A ground steel air tube, 5.96 mm in diameter, slides 80 mm through a lip seal and needs centring just behind it. The seal and this guide share a 9 mm seat 6.2 mm long, of which the seal's groove needs 3.2 mm; at the far end the seat steps down to a 7.5 mm passage. The tube's other end floats, so it may run slightly tilted. The guide also forms the rear wall of the seal's groove, in air at up to 8 bar and 5 to 60 °C. With four per machine, 2400 are required a year.

Acetal slides on ground steel without scoring the surface that the seal runs on, so I turn the ring from acetal bar.

The seat leaves 6.2 − 3.2 = 3 mm of length, and the ring uses all of it. Its rear face rests on the step to the 7.5 mm passage, and its front face closes the seal's groove. The outside is 8.9 mm, a loose fit in the 9 mm seat, so it drops in and comes out again when the seal is changed.

The 6.1 mm bore gives the tube 0.14 mm of play. That centres it in the seal, while the short length still lets it tilt a little without binding. All four edges have a 0.3 mm chamfer, which helps the tube find the bore.

The model, in build123d:

```python
"""Tube guide."""

from build123d import *

SMALL_LEAD = 0.3
TUBE_GUIDE_OD, TUBE_GUIDE_ID, TUBE_GUIDE_L = 8.9, 6.1, 3
LOW = (Align.CENTER, Align.CENTER, Align.MIN)


def rims(builder, d, *heights):
    """The circular edges of diameter d at these heights."""
    return [e for e in builder.edges().filter_by(GeomType.CIRCLE) if abs(2 * e.radius - d) < 1e-4 and any(abs(e.arc_center.Z - z) < 1e-4 for z in heights)]


outer = TUBE_GUIDE_OD
inner = TUBE_GUIDE_ID
length = TUBE_GUIDE_L

with BuildPart() as bush:
    Cylinder(outer / 2, length, align=LOW)
    Hole(inner / 2)
    chamfer(rims(bush, outer, 0, length) + rims(bush, inner, 0, length), SMALL_LEAD)

result = bush.part
```
